Laboratory staff control a pipetting machine from a tablet of 155 x 238 x 7.6 mm, 460 g, with a 15 mm bezel, and this part holds it on the housing's front, where it slides in from above onto a fixed USB-C plug with about 8 N. The front is 196 mm wide with 14 mm corner radii and 224 mm high; from the middle of its lower edge, the plug's lead comes through a grommet 18 mm across and 2 mm proud at 64 mm, and LEDs shine through a 62 x 5 mm slot at 18.3 mm to a light bar of 69.7 x 6.2 x 2 mm, which must face forward and 40 degrees down. Four M3 threads from inside hold the part and stand 4.5 mm out of the front: two screws 60 mm either side of the middle at 159 mm, and the two studs of the LED board 42 mm either side at 25.3 mm. The plug's body is 12 mm wide, 14 mm high and 6.4 mm thick, with a shell 6.65 mm longer; plan for 300 a year and daily wiping with 70% ethanol.

The tablet must find its plug without being aimed, so it runs in a track 155.4 mm wide and 8 mm deep, 0.4 mm over its size each way. Lips 3 mm thick and 5.5 mm wide hold it at the sides and foot and stay within the 15 mm bezel.

A mould would hardly pay for 300 a year, so the part is milled from ABS and painted. It is 168 mm wide, the flat between the housing's corner radii.

The plug and its shell are 20.65 mm long together. They go in from behind through a 12.2 x 24 mm opening, which leaves 4 mm of wall in front of the plug's body. A shallow 19 mm recess clears the grommet.

Below the tablet the front slopes back at 40 degrees, so the light bar, sunk 2 mm into it, faces forward and down. A 62 x 3 mm slot from the back brings it light. Four blind holes in the back, 4 mm across and 5.5 mm deep, take threaded inserts; the upper two stop 1.7 mm short of the track.

CAD program (CadQuery, mm):

```python
"""Cradle. z = 0 is its lower edge, 7 mm above that of the housing's front, and y = 0 is its back.

ROOF_Z, CRADLE_Z, LIGHT_Z, DOCK_Z and the heights in CRADLE_SCREWS and LIGHT_POSTS count from the bench; the front's lower edge is at 296 there.
"""

from math import cos, radians, sin, tan
import cadquery as cq


def grid(us, vs):
    return [(u, v) for u in us for v in vs]


def pair(a, middle=0):
    return middle - a, middle + a


def shifted(points, du, dv):
    return [(u + du, v + dv) for u, v in points]


BODY_W = 196
ROOF_Z = 520
HOUSING_R = 14
GROMMET_D = 14
CRADLE_W, CRADLE_Z = BODY_W - 2 * HOUSING_R, 303
CRADLE_H = ROOF_Z - CRADLE_Z
CHIN, CHIN_H, CHIN_LAND, CHIN_R, LEAN = 40, 24, 1, 25, 1.3
KNEE = CHIN_LAND + CHIN_H * tan(radians(CHIN))
CRADLE_FACE = cq.Plane((0, -KNEE, CHIN_H), (1, 0, 0), (0, -cos(radians(LEAN)), sin(radians(LEAN))))
CHIN_FACE = cq.Plane((0, -KNEE, CHIN_H), (1, 0, 0), (0, -cos(radians(CHIN)), -sin(radians(CHIN))))
TABLET_T = 7.6
TRACK_W, TRACK_T, TRACK_R, TRACK_V, TRACK_LIP, LIP_T, WINDOW_R = 155.4, 8, 8, 39.5, 5.5, 3, 3.5
LIGHT_L, LIGHT_W, LIGHT_T, LIGHT_V = 70, 6.5, 2, -17.5
LIGHT_Z, LIGHT_SLOT = CRADLE_Z + 11.3, (62, 3)
LIGHT_SLOT_Z, LIGHT_SLOT_DEPTH = LIGHT_Z - CRADLE_Z + 1, 9.5
CRADLE_SCREWS, LIGHT_POSTS = grid(pair(60), [455]), grid(pair(42), [LIGHT_Z + 7])
INSERT_D, INSERT_DEPTH = 4, 5.5
PLUG_W, PLUG_L, PLUG_T, PLUG_R, PLUG_WAY, DOCK_Z = 12, 14, 6.4, 3, 24, 360
DOCK_W, DOCK_R = PLUG_W + 0.2, PLUG_R + 0.1
DOCK = cq.Vector(0, TRACK_V, TABLET_T / 2 - LIP_T - TRACK_T)
DOCK_FLOOR = DOCK + cq.Vector(0, PLUG_WAY / 2 - PLUG_L - 0.2, PLUG_T / 2)
GROMMET_ROOM, GROMMET_SINK = GROMMET_D + 5, 2.5


def drill(points, d, depth):
    """Holes into the cradle's back; points hold x and z."""
    return cq.Workplane("XZ").pushPoints(points).circle(d / 2).extrude(depth)


def rounded(w, h, r):
    return cq.Sketch().rect(w, h).vertices().fillet(r)


def cradle_window():
    """The opening between the lips, on the cradle's face."""
    side, half, low, top = TRACK_W / 2, TRACK_W / 2 - TRACK_LIP, TRACK_V + TRACK_LIP, (CRADLE_H - CHIN_H) / cos(radians(LEAN))
    points = [(-half, low), (half, low), (half, top), (side, top), (side, top + 20), (-side, top + 20), (-side, top), (-half, top)]
    corners = cq.selectors.BoxSelector((-half - 1, low - 1, -1), (half + 1, top + 1, 1))
    return cq.Sketch().polygon(points + points[:1]).vertices(corners).fillet(WINDOW_R)


top = KNEE - (CRADLE_H - CHIN_H) * tan(radians(LEAN))
cradle = (
    cq.Workplane("YZ")
    .polyline([(0, 0), (0, CRADLE_H), (-top, CRADLE_H), (-KNEE, CHIN_H), (-CHIN_LAND, 0)])
    .close()
    .extrude(CRADLE_W / 2, both=True)
    .edges("|X")
    .edges("<Y")
    .fillet(CHIN_R)
)
window = cq.Workplane(CRADLE_FACE).placeSketch(cradle_window()).extrude(-LIP_T)
track = (
    cq.Workplane(CRADLE_FACE)
    .workplane(offset=-LIP_T)
    .center(0, TRACK_V + CRADLE_H / 2)
    .placeSketch(rounded(TRACK_W, CRADLE_H, TRACK_R))
    .extrude(-TRACK_T)
)
light = cq.Workplane(CHIN_FACE).pushPoints([(0, LIGHT_V)]).slot2D(LIGHT_L, LIGHT_W).extrude(-LIGHT_T)
light_slot = cq.Workplane("XZ").pushPoints([(0, LIGHT_SLOT_Z)]).slot2D(*LIGHT_SLOT).extrude(LIGHT_SLOT_DEPTH)
dock = (
    cq.Workplane(CRADLE_FACE)
    .workplane(offset=DOCK_FLOOR.z)
    .center(0, DOCK_FLOOR.y)
    .placeSketch(rounded(DOCK_W, PLUG_WAY, DOCK_R))
    .extrude(-KNEE)
)

result = (
    cradle.cut(window)
    .cut(track)
    .cut(light)
    .cut(light_slot)
    .cut(dock)
    .cut(drill([(0, DOCK_Z - CRADLE_Z)], GROMMET_ROOM, GROMMET_SINK))
    .cut(drill(shifted(CRADLE_SCREWS + LIGHT_POSTS, 0, -CRADLE_Z), INSERT_D, INSERT_DEPTH))
)
```
